- Joins a breaker's terminal to a live upright bar behind it: 220 A continuous.
- 400 a year.
- Datum: the terminal's M8 hole, on the terminal's face; x right, y rearward.
- The breaker's case lies behind the terminal and fills everything to the right of x −9, back to y 30. It also stands out before the terminal, where a slot takes the link's end: 24.5 high at the terminal's height, open to the front and the left, and closed at x 10.4.
- At y 30 to 32 a steel plate has an opening from x −56 to 79, 50 high. The link is put in through it from the front.
- The target bar's left face is at x 63.6, tapped M8 at y 202.8, on the terminal's height.
- Another phase's bar stands in the way, x −36 to −26, from y 190 rearward.
- The next phase's link runs 35 above, with the same height as this one. Keep 8 mm of air.
- Indoors, under a cover.

The target bar stands right behind the breaker, so a straight link is impossible. This one goes left past the case, back through the plate, then 100 mm to the right and back again to the bar's side. The jog lies at y 130, about 57 mm before the other phase's bar.

I cut it from 5 mm copper and bend it with inside radii of 5, all in one plane, so that a press brake makes it without a twist. It is 20 wide. That gives 100 mm² and 2.2 A/mm² at 220 A, and leaves 15 mm of air to the next link.

The whole shape spans x −41 to 64, so it passes the plate's opening from the front. Both holes are 9, which gives M8 screws some play between breaker and bar. Tin protects the joints.

CAD program (OpenSCAD, mm):

```openscad
// Feeder link 250 L3.

$fn = 96;
eps = 0.01;

FEEDER_X = 8;
BAR = 10;
RISER_X = [-195, -95, 5];
BACK_Y = 230;
LINK_PASS_X = RISER_X[1] - BAR / 2;
LINK_JOG_Y = 330;
FEEDER_BOLT_Y = 403;
FEEDER_LINK_TIP = 8.5;

// breaker
high = 161;
deep = 86;
screw = 8;

phase = 2;

wide = 20;
t = 5;
d = screw + 1;

// The breaker terminal's distance from the middle, and its face's height above the back.
pad_reach = round(0.445 * high * 10) / 10;
pad_high = round(0.3 * deep * 10) / 10 + 4;

x = FEEDER_X - pad_reach;
y = BACK_Y - pad_high;
side = RISER_X[phase] - BAR / 2 - t / 2 - x;
way = LINK_PASS_X - t / 2 - x;
end = FEEDER_BOLT_Y + 15 - y;
jog = [[way, -t / 2], [way, LINK_JOG_Y - y], [side, LINK_JOG_Y - y]];

function unit(v) = v / norm(v);
function left(v) = [-v.y, v.x];

// Arc around a corner between the directions a and b, offset to the left of the middle line.
function bend(corner, a, b, radius, offset) =
    let (
        turn = sign(cross(a, b)),
        angle = acos(a * b),
        centre = corner - a * radius * tan(angle / 2) + left(a) * turn * radius,
        steps = ceil($fn * angle / 360)
    )
    [for (i = [0:steps])
        let (phi = turn * angle * i / steps)
        centre + (left(a) * cos(phi) - a * sin(phi)) * (offset - turn * radius)];

// One face of the sheet, from the line's start to its end.
function face(line, radius, offset) =
    let (
        last = len(line) - 1,
        ways = [for (i = [0:last - 1]) unit(line[i + 1] - line[i])]
    )
    [
        line[0] + left(ways[0]) * offset,
        for (i = [1:last - 1]) each bend(line[i], ways[i - 1], ways[i], radius, offset),
        line[last] + left(ways[last - 1]) * offset
    ];

// Sheet of thickness t that follows the middle line. The inside radius of its bends is t.
module folded(wide, line, t) {
    radius = t + t / 2;  // of the middle line
    front = face(line, radius, t / 2);
    back = face(line, radius, -t / 2);
    linear_extrude(wide, center = true)
        polygon(concat(front, [for (i = [len(back) - 1:-1:0]) back[i]]));
}

difference() {
    folded(wide, concat([[FEEDER_LINK_TIP, -t / 2]], jog, [[side, end]]), t);

    translate([0, -t / 2, 0])
        rotate([90, 0, 0])
            cylinder(d = d, h = t + 2 * eps, center = true);

    translate([side, FEEDER_BOLT_Y - y, 0])
        rotate([0, 90, 0])
            cylinder(d = d, h = t + 2 * eps, center = true);
}
```
